- Keeps water and dust out of the joint between a plastic pin carrier and the cover screwed to its back. They come from round the carrier and along its screws. Eight wires cross the joint; the pins in front of it and the wires behind it share one sealed space.
- Datum: the middle of the carrier's back face, which is about 39.6 mm wide and 42.8 mm high.
- The cover stops 2 mm from that face.
- Wires: about 6 mm thick, at ±13 mm across and ±5 and ±15 mm up. A latch arm lies on each side of every wire; the pair is 9.8 mm wide and 4 mm high.
- Carrier pockets round the wires: 10 × 8 mm, leaving lands about 2 mm wide.
- Two round stops, 6.4 mm, cross the gap at 0 across and ±10 mm up.
- Indoors, IP55, warm wires.
- Needed: 20,000 a year.

The lands are narrow and the cover is thin plastic, so the seal must close at a low force. Closed-cell EPDM sponge does that. At 3 mm thick it is squeezed to 2 mm, by a third of its thickness, and the cover's stops fix that figure.

It is a flat shape, the same all through its depth, so I cut it from sheet on a steel-rule die. The narrowest web is 3 mm, beside the outer edge, equal to the thickness and wide enough to cut cleanly.

Each wire hole is 8.6 × 6 mm. It is narrower than the pair of latch arms, so it stretches over them, and as high as the wire; the squeeze then makes it bulge inward. About 0.7 mm stays open between a wire and its latch arms, which does no harm, as both ends of that gap lie in the sealed space. The two stop holes are 6.1 mm for 6.4 mm stops, also a light stretch. The outline is 40.6 × 43.8 mm and covers the carrier's face to its edge.

The part in OpenSCAD (millimetres):

```openscad
// Wire seal. Drawn free; the cover squeezes it onto the carrier, round each wire and its latches.
// The middle of the carrier's back face is at [57, -1.5, 0]; x runs toward the cover, y across and z up.

$fn = 96;

POLES_Y = -1.5;
COLUMN_PITCH = 26;
POLE_PITCH = 10;
COLUMNS = [for (side = [-1, 1]) [POLES_Y + side * COLUMN_PITCH / 2, 0]];
POLES = [for (c = COLUMNS, row = [0:3]) [c[0], (1.5 - row) * POLE_PITCH]];
TONGUE_R = 2;
CARRIER_W = 40.6;
CARRIER_H = 43.8;
CARRIER_L = 57;
CARRIER_R = 3;
SEAL_T = 3;
SEAL_FITTED = 2;
SEAL_HOLE_W = 8.6;
SEAL_HOLE_H = 6;
BOSS_SEAL_D = 6.1;
SCREWS = [for (z = [-10, 10]) [POLES_Y, z]];
SEAL_X = CARRIER_L + SEAL_FITTED / 2;

module rounded_rectangle(w, h, r) {
    offset(r = r)
        square([w - 2 * r, h - 2 * r], center = true);
}

module seal() {
    translate([SEAL_X - SEAL_T / 2, 0, 0])
        rotate([90, 0, 90])
            linear_extrude(height = SEAL_T)
                difference() {
                    translate([POLES_Y, 0])
                        rounded_rectangle(CARRIER_W, CARRIER_H, CARRIER_R);
                    for (p = POLES)
                        translate(p)
                            rounded_rectangle(SEAL_HOLE_W, SEAL_HOLE_H, TONGUE_R);
                    for (p = SCREWS)
                        translate(p)
                            circle(d = BOSS_SEAL_D);
                }
}

seal();
```
